At one end of a power module a live copper bar sticks out as an M8 terminal. Design what carries its nut, insulates it from the heat sink and closes the case below it. Origin: the bolt's axis at the bar's underside; x toward the case.

- Bar: 22 mm wide, 5 mm thick, from x = -9 to 13 mm, then 19 mm wide. From x = 11.9 mm it bends down with a 5 mm inner radius.
- Nut: M8, 13 mm across flats, 6.8 mm high, tightened with 10 N m. The bolt's tip reaches 11.5 mm down.
- Case: end face at x = 14 mm, wall 2 mm, with a slot at least 19.3 mm wide, open down to the metal base, whose top is 14 mm down.
- The heat sink is 21.5 mm down. A cable duct starts at x = -12 mm.

Case and bar are already in place when this part goes on. Flame class V-0; 12 mm creepage from bar to base. 20,000 a year.

Since case and bar are fixed first, the part must slide in from the end, with the nut already in it. I mould it in PBT-GF30 V0 and bond it.

The nut sits in a hexagonal pocket, 13.2 mm across flats and 7 mm deep, with a wall of about 1.7 mm round it. Below is room for the bolt down to 12 mm, which clears the tip by only 0.5 mm, over a closed 1 mm floor.

Three lips rise 4.5 mm round the bar's end and sides. They lengthen the surface path: down the outside it is over 17 mm to the base. The end stops at x = -10.3 mm, short of the duct.

Toward the case, a 25 mm wide shield lies against the end face, and a tongue, 19.2 mm wide, fills the slot down to 0.2 mm above the base. The bed is rounded to follow the bar's bend. The underside slopes in to a 10 mm keel, and the corners round the nut are cored, to avoid thick plastic.

The part in CadQuery (millimetres):

```python
"""Terminal support. Origin: the bolt's axis, on the face under the bar."""

from math import asin, cos, radians, sin, tan
import cadquery as cq

DRAFT = 0.6
PLAY = 0.2
BOND = 0.15  # epoxy line at each side of the bar
SEAM = 0.4  # room for the scatter of bent and stacked pieces
BASE_T = 7.5
BED_H = 1
CERAMIC_T = 1
BAR_TOP = 26.5
BAR_END = -68.5
BAR_W = 22
BAR_T = 5
BAR_SKIM = 0.1
NECK_W = 19
RISER_X = -32
RISER_ANGLE = 60
BAR_BEND = 5
TERMINAL_X = -59.5
NUT_AF, NUT_H, NUT_WALL = 13, 6.8, 1.8  # ISO 4032, and its pocket's wall
CASE_R = 1
END_X = 45.5
END_W = 24
WALL = 2
SUPPORT_TOP, SUPPORT_KNEE, SUPPORT_BOTTOM, SUPPORT_KEEL, SUPPORT_END = 26, 17, 8.5, 10, -69.8
SHIELD_T, SHIELD_W = 3, 25
TIP_ROOM, TIP_FLOOR = 9.4, 1  # for the bolt
BED_Z = BASE_T + BED_H
BAR_Z = BED_Z + CERAMIC_T
PAD_T = BAR_T - 2 * BAR_SKIM
CELL_Z = BAR_Z + PAD_T
BEND_SPAN = 2 * BAR_BEND + BAR_T
RISER_L = (BAR_TOP - CELL_Z - BAR_SKIM - BEND_SPAN * (1 - cos(radians(RISER_ANGLE)))) / sin(radians(RISER_ANGLE))
CREST_X = RISER_X - BEND_SPAN * sin(radians(RISER_ANGLE)) - RISER_L * cos(radians(RISER_ANGLE))


def rounded_rect(length, width, radius):
    return cq.Sketch().rect(length, width).vertices().fillet(radius)


def hexagon(across_flats):
    """Corners of a hexagon with flats towards +x and -x."""
    r = across_flats / 2 / cos(radians(30))
    return [(r * cos(radians(a)), r * sin(radians(a))) for a in range(30, 390, 60)]


def support_pockets():
    seat = BAR_TOP - BAR_T
    tip, root = BAR_END - TERMINAL_X, -END_X - TERMINAL_X

    # keeps the nut from turning
    nut_depth = NUT_H + PLAY
    nut = (
        cq.Workplane()
        .polyline(hexagon(NUT_AF + PLAY + 2 * nut_depth * tan(radians(DRAFT))))
        .close()
        .extrude(-nut_depth, taper=DRAFT)
    )
    bolt = cq.Workplane().slot2D(NUT_AF - 1, TIP_ROOM).extrude(SUPPORT_BOTTOM + TIP_FLOOR - seat, taper=DRAFT)

    # coring
    coring = (
        cq.Workplane(origin=(root - SHIELD_T, 0, 0))
        .placeSketch(rounded_rect(5, SUPPORT_KEEL, 1))
        .extrude(SUPPORT_BOTTOM + WALL - seat, taper=DRAFT)
    )

    # cored corners round the nut's wall
    depth = seat - SUPPORT_KNEE
    flare = 2 * depth * tan(radians(DRAFT))
    nut_wall = (
        cq.Workplane(origin=(0, 0, -depth))
        .polyline(hexagon(NUT_AF + 2 * NUT_WALL + flare))
        .close()
        .extrude(depth, taper=DRAFT)
    )
    rib = cq.Workplane(origin=(0, 0, -depth)).rect(2 * WALL + flare, END_W).extrude(depth, taper=DRAFT)
    corners = (
        cq.Workplane(origin=((tip + 1 + root - WALL) / 2, 0, 0))
        .rect(root - tip - WALL - 1, END_W - 2 * WALL)
        .extrude(-depth, taper=DRAFT)
        .cut(nut_wall)
        .cut(rib)
    )

    # the bar lies between three lips
    bar_l = root - tip + 2 * WALL
    bar = (
        cq.Workplane(origin=(tip - SEAM + bar_l / 2, 0, 0))
        .placeSketch(rounded_rect(bar_l, BAR_W + 2 * BOND, CASE_R))
        .extrude(SUPPORT_TOP - seat, taper=-DRAFT)
    )

    # the bed follows the bar's bend
    bend_l = BAR_BEND - SEAM
    angle = asin(bend_l / BAR_BEND)
    bed = (
        cq.Workplane("XZ", origin=(CREST_X - PLAY - TERMINAL_X, 0, -BAR_BEND))
        .moveTo(0, BAR_BEND)
        .lineTo(bend_l, BAR_BEND)
        .lineTo(bend_l, BAR_BEND * cos(angle))
        .threePointArc((BAR_BEND * sin(angle / 2), BAR_BEND * cos(angle / 2)), (0, BAR_BEND))
        .close()
        .extrude(BAR_W / 2 + BOND, both=True)
    )
    return nut.union(bolt).union(coring).union(corners).union(bar).union(bed)


seat = BAR_TOP - BAR_T
tip, root, top = SUPPORT_END - TERMINAL_X, -END_X - TERMINAL_X, SUPPORT_TOP - seat
part = (
    cq.Workplane(origin=((tip + root - 1) / 2, 0, top))
    .placeSketch(rounded_rect(root - tip - 1, END_W, CASE_R))
    .extrude(SUPPORT_BOTTOM - SUPPORT_TOP, taper=DRAFT)
)

# the underside slopes in to a keel
slope = (
    cq.Workplane("YZ")
    .polyline([
        (SUPPORT_KEEL / 2, SUPPORT_BOTTOM - seat),
        (END_W / 2, SUPPORT_BOTTOM - seat),
        (END_W / 2, SUPPORT_KNEE - seat),
    ])
    .close()
    .extrude(root, both=True)
)
part = part.cut(slope).cut(slope.mirror("XZ"))

# shield against the nose
shield = (
    cq.Workplane(origin=(root - SHIELD_T / 2, 0, top))
    .placeSketch(rounded_rect(SHIELD_T, SHIELD_W, CASE_R))
    .extrude(SUPPORT_BOTTOM - SUPPORT_TOP, taper=DRAFT)
)

# tongue in the housing's slot
tongue = (
    cq.Workplane(origin=(root + WALL - (WALL + 0.5) / 2, 0, 0))
    .rect(WALL + 0.5, NECK_W + PLAY)
    .extrude(BASE_T + PLAY - seat, taper=DRAFT)
)

result = part.union(shield).union(tongue).cut(support_pockets())
```
